- Job: unlatch a plug when a grip behind it is pulled, then return.
- Datum (mm): x from the plug's tip, y from centre, z from the inserted body's underside.
- Cage flaps end at x 33.8, in side pockets up to x 46.5 with floors at y ±7.45. Lift them to y ±9.175. A slot, z 3.25 to 5.15, runs forward to x 30.5.
- Side channels: floor y ±8.5, z 2 to 6.5. In the pockets, grooves up to y ±8.1 widen this to z 1.2 to 7.3.
- Stops: recesses x 56 to 68, top z 9.55; top z 8.15 behind.
- Gap under the housing: z −1.5 to −0.9, behind x 66.2.
- Springs Ø2, front ends at x 64.4, y ±7.55, z 4.05; up to 4.8 N each.
- Soft grip legs, 2 wide, centred at y ±8.25, start at x 72.
- Pull 30 N; 0 to 70 °C.
- 200,000 a year.

Both flaps must lift together, in channels only 0.68 deep. One U of 0.4 stainless steel 304 strip does it, made in a progressive die: two arms joined by a bridge 4 wide in the gap below.

- **Fingers:** each arm dips to the pocket floor, then rises 1.28 on a 40° ramp. The flap is flush after 1.74 of travel. The tip turns in so that it can't catch on the cage.
- **Wings:** 0.8 above and below the arm, they run in the grooves and keep it from springing outward.
- **Ears:** 10 long in recesses of 12, they give a 2 mm stroke.
- **Tangs:** lanced from the arms and bent inward, 1.4 high, they push the springs without an added piece.
- **Tails:** they step in 0.5, to near the middle of the grip's legs. Two 1.5 holes in each let the moulded grip key in. At a hole, 15 / (2.5 × 0.4) = 15 MPa.

The model, in FreeCAD:

```python
"""Slider."""

import FreeCAD as App
import Part
from FreeCAD import Vector
from math import cos, radians, tan

HALF = 18.35 / 2
STOP = 4.2  # face that meets the tab in the cage's roof
SHOULDER = STOP + 29.6  # faces that the cage's flaps catch
LENGTH = 71.5
BOTTOM = -1.5
TOP = 11.8
AXIS = (BOTTOM + TOP) / 2  # the cable's height, and the seam behind the latch
RAIL_Z = 2
SEAM_Z = 6.5
SLOT_Z = 3.25
POCKET_Y = 7.45
PLAY, FIT = 0.05, 0.15  # clearances: at what is soft or only seated; a side, between stiff pieces
STRIP = 0.4
BEND_R = 0.4
ARM_Y, DIP_Y = 9.05 - STRIP / 2, POCKET_Y + PLAY + STRIP / 2  # middle of the strip
FINGER_X, CREST_L, BLADE_X, DIP_X, TAIL_END = 30.8, 0.8, 34.5, 41, 78
DIP_ANGLE, RAMP_ANGLE, TIP_ANGLE, CORNER = 25, 40, 25, 0.3  # the tip turns in, so that it can't stub on the cage's mouth
WING_END, WING_H = 37.6, 0.8  # wings run in grooves of both shells and hold the arm in
EAR_X, EAR_Z, TAIL_Z = (56, 66), 9.4, (4, 8)  # the ear ends the stroke both ways
TAIL_Y, TAIL_ANGLE = ARM_Y - 0.5, 25  # the tail steps in, to the middle of the tab's leg
BRIDGE_X, BRIDGE_Z = (66.5, 70.5), BOTTOM + PLAY
TANG_X, TANG_Y, TANG_Z, TANG_H, LANCE_X, LANCE_GAP, LANCE_R = 64.2, 6.6, 4.05, 1.4, (60.5, 65), 0.6, 0.25
HOLE_D, HOLES = 1.5, [(68.5, 1.5), (74, 6), (76.6, 6)]  # the last two key the tab
OUTSIDE = 2 * HALF
LANCE_Z = (TANG_Z - TANG_H / 2 - LANCE_GAP, TANG_Z + TANG_H / 2 + LANCE_GAP)
ARM_Z = (RAIL_Z + FIT, SEAM_Z - FIT)
FINGER_Z = (SLOT_Z + FIT, AXIS - FIT)
CREST_Y = HALF - STRIP / 2  # the ramp lifts the cage's flap flush with the side
CREST_X = SHOULDER - (CREST_Y - DIP_Y) / tan(radians(RAMP_ANGLE))
WING_Z = (ARM_Z[0] - WING_H, ARM_Z[1] + WING_H)
TAIL_PATH = [(LENGTH, ARM_Y), (LENGTH + (ARM_Y - TAIL_Y) / tan(radians(TAIL_ANGLE)), TAIL_Y), (TAIL_END, TAIL_Y)]
ARM_PATH = [(DIP_X, ARM_Y), (DIP_X - (ARM_Y - DIP_Y) / tan(radians(DIP_ANGLE)), DIP_Y), (SHOULDER, DIP_Y),
            (CREST_X, CREST_Y), (CREST_X - CREST_L, CREST_Y), (FINGER_X, CREST_Y - (CREST_X - CREST_L - FINGER_X) * tan(radians(TIP_ANGLE)))]
ARM_LOWER = [(FINGER_X, FINGER_Z[0]), (BLADE_X, FINGER_Z[0]), (BLADE_X, WING_Z[0]), (WING_END, WING_Z[0]), (WING_END, ARM_Z[0]), (BRIDGE_X[0], ARM_Z[0])]
ARM_UPPER = [(TAIL_END, TAIL_Z[1]), (EAR_X[1], TAIL_Z[1]), (EAR_X[1], EAR_Z), (EAR_X[0], EAR_Z), (EAR_X[0], ARM_Z[1]),
             (WING_END, ARM_Z[1]), (WING_END, WING_Z[1]), (BLADE_X, WING_Z[1]), (BLADE_X, FINGER_Z[1]), (FINGER_X, FINGER_Z[1])]
BEND_Z = BRIDGE_Z + STRIP + BEND_R


def bent_strip(path, start, end):
    first = position = Vector(*path[0], start)
    edges = []
    for side in (path, path[::-1]):  # out along the left of the path, back along its right
        points = [Vector(*p, start) for p in side]
        ways = [(b - a).normalize() for a, b in zip(points, points[1:])]
        shifts = [Vector(-w.y, w.x, 0) * (STRIP / 2) for w in ways]
        edges.append(Part.makeLine(position, points[0] + shifts[0]))
        position = points[0] + shifts[0]
        for i, corner in enumerate(points[1:-1]):
            half_angle = ways[i].getAngle(ways[i + 1]) / 2
            setback = (BEND_R + STRIP / 2) * tan(half_angle)
            bend_start = corner - ways[i] * setback + shifts[i]
            bend_end = corner + ways[i + 1] * setback + shifts[i + 1]
            inward = (ways[i + 1] - ways[i]).normalize()
            centre = corner + inward * ((BEND_R + STRIP / 2) / cos(half_angle))
            bend_middle = centre - inward * (bend_start - centre).Length
            edges.append(Part.makeLine(position, bend_start))
            edges.append(Part.Arc(bend_start, bend_middle, bend_end).toShape())
            position = bend_end
        edges.append(Part.makeLine(position, points[-1] + shifts[-1]))
        position = points[-1] + shifts[-1]
    edges.append(Part.makeLine(position, first))
    return Part.Face(Part.Wire(edges)).extrude(Vector(0, 0, end - start))


def edges_along_y(shape):
    return [e for e in shape.Edges if e.BoundBox.YLength > HALF]


def make_slider():
    """Two arms on a bridge. Each dips under the cage's flap and ends in a ramp that lifts it."""
    foot = [(BRIDGE_X[0], BEND_Z), (BRIDGE_X[1], BEND_Z)]
    outline = [*ARM_LOWER, *foot, (BRIDGE_X[1], TAIL_Z[0]), (TAIL_END, TAIL_Z[0]), *ARM_UPPER]
    outline = [Vector(x, 0, z) for x, z in outline]
    side = Part.Face(Part.makePolygon(outline + outline[:1])).extrude(Vector(0, OUTSIDE, 0))
    corners = [e for e in edges_along_y(side)
               if FINGER_X + 1 < e.CenterOfMass.x < TAIL_END - 1 and e.CenterOfMass.z > 0]
    side = side.makeFillet(CORNER, corners)

    window = Part.makeBox(LANCE_X[1] - LANCE_X[0], OUTSIDE, LANCE_Z[1] - LANCE_Z[0], Vector(LANCE_X[0], 0, LANCE_Z[0]))
    window = window.makeFillet(LANCE_R, edges_along_y(window))
    holes = [Part.makeCylinder(HOLE_D / 2, OUTSIDE, Vector(x, 0, z), Vector(0, 1, 0)) for x, z in HOLES]
    arm = bent_strip(TAIL_PATH[::-1] + ARM_PATH, BOTTOM, TOP).common(side.cut([window, *holes]))

    tang = bent_strip([(LANCE_X[1], ARM_Y), (TANG_X, ARM_Y), (TANG_X, TANG_Y)], TANG_Z - TANG_H / 2, TANG_Z + TANG_H / 2)  # spring tang

    # bridge under the base
    middle = BRIDGE_Z + STRIP / 2
    bridge = bent_strip([(0, middle), (ARM_Y, middle), (ARM_Y, BEND_Z + STRIP)], *BRIDGE_X)
    bridge = bridge.rotated(Vector(0, 0, 0), Vector(1, 1, 1), 120)  # x to y, y to z, z to x

    half = arm.multiFuse([tang, bridge])
    return half.fuse(half.mirror(Vector(0, 0, 0), Vector(0, 1, 0))).removeSplitter()


result = make_slider()
Part.show(result)
```
